On top of a portable case, this part holds down the pivot of a wire loop that carries half the case in a 370 N snatch. With the origin on the case's top below the pivot, the 3.2 mm wire's axis runs along y at z = 4.2, its two ends stop 3 mm either side of the middle, and its legs leave 23.3 mm between them; the loop swings from nearly flat to 54° and then pulls 227 N, up and toward the case's middle. Two M4 threaded posts, 6 mm thick and 8 mm high, stand at x = ±5.25 and take screws from inside the case, and the grip's end comes to 14 mm from the pivot. It is handled daily on site, and the yearly need is 6,000.

The wire's ends can't be threaded through closed holes once the loop is on its grip, so the bracket comes down over them. It is a shallow box, open below, with a notch 3.6 mm wide in each long wall. The notch ends at z = 6, just short of the top's bend, and the case's top closes it from below.

I blank it from 1 mm DC01 as a cross, with the notches already in, and fold four walls. At 6,000 a year a small die is worth having. Each notch takes 114 N on a 1 mm edge, about 36 MPa over the wire's width.

Outside it is 25 × 20 × 9 mm: short of the grip's end and inside the loop's legs. The flat top sits on the 8 mm posts. The walls lean in by 5° and the upper edges are rounded to 3 mm, so a hand meets no sharp fold. Slits of 0.4 mm and small reliefs keep the corners from jamming as they fold. Nickel plating covers it after the posts are welded in.

The part in FreeCAD (millimetres):

```python
"""Handle bracket."""

from math import cos, radians, tan

import FreeCAD as App
import Part
from FreeCAD import Vector

BRACKET_L = 25
BRACKET_W = 20
BRACKET_H = 9
BRACKET_T, BRACKET_R, BRACKET_LEAN, SLIT_W = 1, 3, 5, 0.4  # sheet, outside radius; the four folded walls meet in slits
RELIEF = 1  # the top's corners are open by the folds' reliefs
NOTCH_W, PIVOT_Z = 3.6, 4.2


def bracket_top(size):
    """Half the flat top, in the bracket's length or width."""
    return size / 2 - BRACKET_H * tan(radians(BRACKET_LEAN)) - BRACKET_R * tan(radians(45 - BRACKET_LEAN / 2))


def wall_end(size, z):
    """Where a wall ends at that height, short of the walls that stand across it."""
    return size / 2 - z * tan(radians(BRACKET_LEAN)) - BRACKET_T / cos(radians(BRACKET_LEAN)) - SLIT_W


def bracket_form(span, length, inset):
    """A solid trapezoid along x with its top edges rounded, inset from the bracket's outside."""
    height = BRACKET_H - inset
    foot = span / 2 - inset / cos(radians(BRACKET_LEAN))
    top = foot - height * tan(radians(BRACKET_LEAN))
    x = -length / 2
    profile = Part.makePolygon([
        Vector(x, -foot, 0),
        Vector(x, foot, 0),
        Vector(x, top, height),
        Vector(x, -top, height),
        Vector(x, -foot, 0),
    ])
    form = Part.Face(profile).extrude(Vector(length, 0, 0))
    edges = [e for e in form.Edges if e.CenterOfMass.z > height - 0.01 and e.BoundBox.XLength > length / 2]
    return form.makeFillet(BRACKET_R - inset, edges)


def bracket_walls(span, length):
    """The top and two opposite walls, which run along x."""
    walls = bracket_form(span, length, 0).cut(bracket_form(span, length, BRACKET_T))
    root, shoulder = bracket_top(length) - RELIEF / 2, BRACKET_H - BRACKET_R
    half = [(wall_end(length, 0), 0), (wall_end(length, shoulder), shoulder), (root, shoulder + RELIEF), (root, BRACKET_H)]
    outline = half + [(-x, z) for x, z in reversed(half)]
    points = [Vector(x, -span, z) for x, z in outline]
    side = Part.Face(Part.makePolygon(points + [points[0]]))
    return walls.common(side.extrude(Vector(0, 2 * span, 0)))


bracket = bracket_walls(BRACKET_W, BRACKET_L)
across = bracket_walls(BRACKET_L, BRACKET_W).rotated(Vector(0, 0, 0), Vector(0, 0, 1), 90)
bracket = bracket.fuse(across).removeSplitter()

# round-topped notches, open at the walls' feet
r = NOTCH_W / 2
arc = Part.Arc(
    Vector(r, -BRACKET_W, PIVOT_Z),
    Vector(0, -BRACKET_W, PIVOT_Z + r),
    Vector(-r, -BRACKET_W, PIVOT_Z),
).toShape()
sides = Part.makePolygon([
    Vector(-r, -BRACKET_W, PIVOT_Z),
    Vector(-r, -BRACKET_W, -PIVOT_Z),
    Vector(r, -BRACKET_W, -PIVOT_Z),
    Vector(r, -BRACKET_W, PIVOT_Z),
])
notch = Part.Face(Part.Wire([arc] + sides.Edges)).extrude(Vector(0, 2 * BRACKET_W, 0))
bracket = bracket.cut(notch)

result = bracket
Part.show(result)
```
